Datum: the road point under the drive axle of a small outdoor towing robot; y runs to the tail. Two a year.
- Job: base of the welded frame; passes 333 N of drive thrust from the pivot lugs to the rear posts.
- Posts, 25 mm square: (±105, −180), (±105, 189.5). Lugs, 68 mm wide: y = ±60.5 to ±72.5. The arms' pivots in them are 64 mm above the road, the plate's underside 29 mm.
- Drive arms swing through its level beyond x = ±36 (±38 at rest), within y = ±57.
- Castors sweep 49 mm round (±170, −222) and (±198, 155).
- Nose: radius 335 about the datum. Tail sheet: y = 210.
- M4 screws from above: (±70, 107 and 163), (−58 and 48, −151 and −93).
- From below: M5 (±108, −253); M6 (±96 and ±132, −131); M4 (−44.3, −288), (9, −155.7), (39, −276.5), (92.3, −249).
- 4 mm locating pins: (±114, −149 and −113).

The plate has to join everything low down, yet let two drive arms and four castors move through or past it. I laser-cut it from 8 mm S235, which welds to the posts and gives the M4 screws 8 mm of thread without nuts.

Two notches, 120 mm long, leave 3 mm on each side of the arms. Between them remains a spine 64 mm wide, 6 mm clear of each arm at rest and 4 mm at full droop. The thrust pulls on it with 333 / (64 × 8) = 0.65 MPa; acting 31 mm above its middle, it also bends it with up to 15 MPa. The notches' inner corners have a 6 mm radius.

Round cuts of radius 52 clear the front castors by 3 mm. A half width of 146 mm does the same at the rear ones, whose sweep comes in to x = 149. The front follows the nose radius, and the tail stops 4 mm short of the sheet.

Screws from below pass through clearance holes. The rim and the holes' lower mouths are broken by 0.3 mm.

CAD program (CadQuery, mm):

```python
"""Floor plate. The origin lies on its underside, 29 mm above the datum on the road."""

import cadquery as cq

SIDES = (1, -1)  # left, right
BREAK = 0.3  # chamfer on the rim and the holes' lower mouths, dressed after cutting
CLEAR = {3: 3.4, 4: 4.5, 5: 5.5, 6: 6.6, 8: 9, 16: 16.2}  # holes for screws
NOSE_R = 335  # about the middle of the drive axle
NOSE_POSTS = [(s * 108, -253) for s in SIDES]
FLOOR_T = 8
FLOOR_HALF = 146
FLOOR_TAIL = 206
SPINE_HALF, NOTCH_HALF = 32, 60  # the floor is notched for the swing arms
BALLAST_X = 114
BALLAST_Y = -131
BALLAST_PITCH = 36
SPRING_PIN_D = 4
FRONT_CASTOR = (170, -222)
CASTOR_ROOM = 52
DRIVER_AT, DRIVER_PITCH = (0, 135), (140, 56)
POWER_Y, POWER_PITCH = -122, 58
MINUS_X, CONTACTOR_X = -58, 48
COMPUTER_AT = (24, -216)
CRADLE_SCREWS = [(-68.3, -72), (-15, 60.3), (15, -60.5), (68.3, -33)]  # from the computer's middle
BALLAST_SCREWS = [(s * BALLAST_X + e * BALLAST_PITCH / 2, BALLAST_Y) for s in SIDES for e in SIDES]
BALLAST_PINS = [(s * BALLAST_X, BALLAST_Y + e * BALLAST_PITCH / 2) for s in SIDES for e in SIDES]


def grid(x_pitch, y_pitch):
    return [(i * x_pitch / 2, j * y_pitch / 2) for i in SIDES for j in SIDES]


def floor_threads():
    """Where screws go into the floor plate from above: all M4."""
    power = [(x, POWER_Y + s * POWER_PITCH / 2) for x in (MINUS_X, CONTACTOR_X) for s in SIDES]
    return power + [(DRIVER_AT[0] + x, DRIVER_AT[1] + y) for x, y in grid(*DRIVER_PITCH)]


dressed = True

nose = cq.Workplane("XY").circle(NOSE_R).extrude(FLOOR_T)
castors = (
    cq.Workplane("XY")
    .center(*FRONT_CASTOR)
    .circle(CASTOR_ROOM)
    .extrude(FLOOR_T)
    .mirror("YZ", union=True)
)
notches = (
    cq.Workplane("XY")
    .center(SPINE_HALF + FLOOR_HALF / 2, 0)
    .rect(FLOOR_HALF, 2 * NOTCH_HALF)
    .extrude(FLOOR_T)
    .edges("|Z")
    .fillet(6)
    .mirror("YZ", union=True)
)

plate = (
    cq.Workplane("XY")
    .center(0, FLOOR_TAIL - NOSE_R)
    .rect(2 * FLOOR_HALF, 2 * NOSE_R)
    .extrude(FLOOR_T)
    .edges("|Z")
    .fillet(8)
    .intersect(nose)  # the lip under the nose
    .cut(castors)
    .edges("|Z")
    .filter(lambda e: e.Center().y < 0 and abs(e.Center().x) > FLOOR_HALF - 1)
    .fillet(2)
    .cut(notches)
    .edges("|Z")
    .filter(lambda e: abs(e.Center().y) < NOTCH_HALF + 1 and abs(e.Center().x) > FLOOR_HALF - 1)
    .fillet(6)
)

for places, d in ((floor_threads(), 4), (NOSE_POSTS, CLEAR[5]), (BALLAST_SCREWS, CLEAR[6]), (BALLAST_PINS, CLEAR[SPRING_PIN_D]),
                  ([(COMPUTER_AT[0] + x, COMPUTER_AT[1] + y) for x, y in CRADLE_SCREWS], CLEAR[4])):
    plate = plate.faces(">Z").workplane(origin=(0, 0, 0)).pushPoints(places).hole(d)

if dressed:
    upper_rim = plate.faces(">Z").val().outerWire().Edges()
    lower_edges = plate.faces("<Z").edges().vals()
    plate = plate.newObject(upper_rim + lower_edges).chamfer(BREAK)

result = plate
```
